When a small camera quadcopter tumbles, something has to meet the ground before its camera does. This part spans the camera from one side to the other and turns about a cross axis, which is the datum. Two upright cheeks offer it flat round seats, 12.5 mm either side of the centre. An M2 × 6 pan head screw enters each seat along the axis and must reach 4.5 mm beyond it, to hold in the cheek and in the camera.

The camera is 20 mm wide and up to 19.5 mm high, with its lens 3 mm below the axis, and tilts about the same axis. The pilot slackens the screws, sets the angle by hand and tightens them again. In a tumble 12 N may land on the top. Yearly need: 20,000.

The screws settle the thickness: 6 mm less the 4.5 mm they need beyond the seat leaves 1.5 mm for each eye. The heads clamp the eyes on the seats, and that friction holds the angle.

A level camera reaches 19.5 / 2 − 3 = 6.75 mm above the axis. The faceted hoop passes 8.5 mm above it at the camera's edges and 12.4 mm at the middle. Both turn about one axis, so a cap tilted with the camera keeps that gap, up to the cap's rear stop at 28°. From slim legs it widens into a visor that juts 7.8 mm forward, and two small horns stand on top.

Taken as a straight beam between the legs, the crown, about 8 mm wide and 1.4 mm thick after draft, sees 12 × 26.5 / 4 = 80 N mm, or some 30 MPa. PA6-GF30 carries that easily. The part is injection moulded and parted in the plane of the legs, with draft both ways and a side pin for each eye.

CAD program (FreeCAD, mm):

```python
"""Camera cap."""

import math
import FreeCAD as App
import Part
from FreeCAD import Vector

DRAFT = 1
LEAN = math.tan(math.radians(DRAFT))
FAR = 80
M2_CLEAR = 2.2
LEG_X, LEG_T, EYE_R = 12.5, 1.5, 2.6
HOOP_OUT = [(LEG_X + LEG_T, 6.5), (8, 12), (7.6, 12.7), (3.9, 13.9)]  # (x, z)
HOOP_IN = [(LEG_X, 6.2), (7, 11.2), (3.5, 12.4)]
CAP_FRONT = [(-3, 6.2), (-4.4, 8.6), (-7.8, 11.6), (-7.8, 12.6), (-7.1, 14.6)]  # (y, z)
CAP_REAR = [(0.4, 14.6), (0.5, 6.2)]
HORN_X, HORN_T = 3.8, 1.3
HORN = [(-7, 13), (-7, 13.6), (-0.8, 15.5), (0, 15.3), (0.6, 13)]


def prism(outline, direction):
    """A polygon drawn out along the direction."""
    return Part.Face(Part.makePolygon([*outline, outline[0]])).extrude(direction)


def both_sides(half):
    """An outline from its half on +x."""
    return [*half, *[(-x, y) for x, y in reversed(half)]]


def make_camera_cap():
    depths = (CAP_FRONT[2][0] - 1, 0, EYE_R + 1)

    # Faceted hoop, drafted both ways from the plane of its legs
    sections = []
    for y in depths:
        thin = LEAN * abs(y)
        outer = [(x - thin, z - thin) for x, z in [(LEG_X + LEG_T, -2 * EYE_R), *HOOP_OUT]]
        inner = [(x + thin, z + thin) for x, z in [(LEG_X, -2 * EYE_R), *HOOP_IN]]
        outline = [Vector(x, y, z) for x, z in both_sides(outer) + both_sides(inner)[::-1]]
        sections.append(Part.makePolygon([*outline, outline[0]]))
    cap = Part.makeLoft(sections, True, True)

    # Side outline: round eyes, slim legs, and a visor that juts forward
    side_points = [(-EYE_R, 0), *CAP_FRONT, *CAP_REAR, (EYE_R, 0)]
    upper = Part.makePolygon([Vector(-FAR, y, z) for y, z in side_points])
    eye = Part.Arc(Vector(-FAR, EYE_R, 0), Vector(-FAR, 0, -EYE_R), Vector(-FAR, -EYE_R, 0))
    side_face = Part.Face(Part.Wire([*upper.Edges, eye.toShape()]))
    cap = cap.common(side_face.extrude(Vector(2 * FAR, 0, 0)))

    # Horns
    plan = [(HORN_X + side * (HORN_T / 2 - LEAN * abs(y)), y) for side in (1, -1) for y in depths[::side]]
    horn = prism([Vector(0, y, z) for y, z in HORN], Vector(FAR, 0, 0)).common(
        prism([Vector(x, y, 0) for x, y in plan], Vector(0, 0, FAR))
    )
    cap = cap.fuse([horn, horn.mirror(Vector(0, 0, 0), Vector(1, 0, 0))])

    hole = Part.makeCylinder(M2_CLEAR / 2, 2 * FAR, Vector(-FAR, 0, 0), Vector(1, 0, 0))
    return cap.cut(hole).removeSplitter()


result = make_camera_cap()
Part.show(result)
```
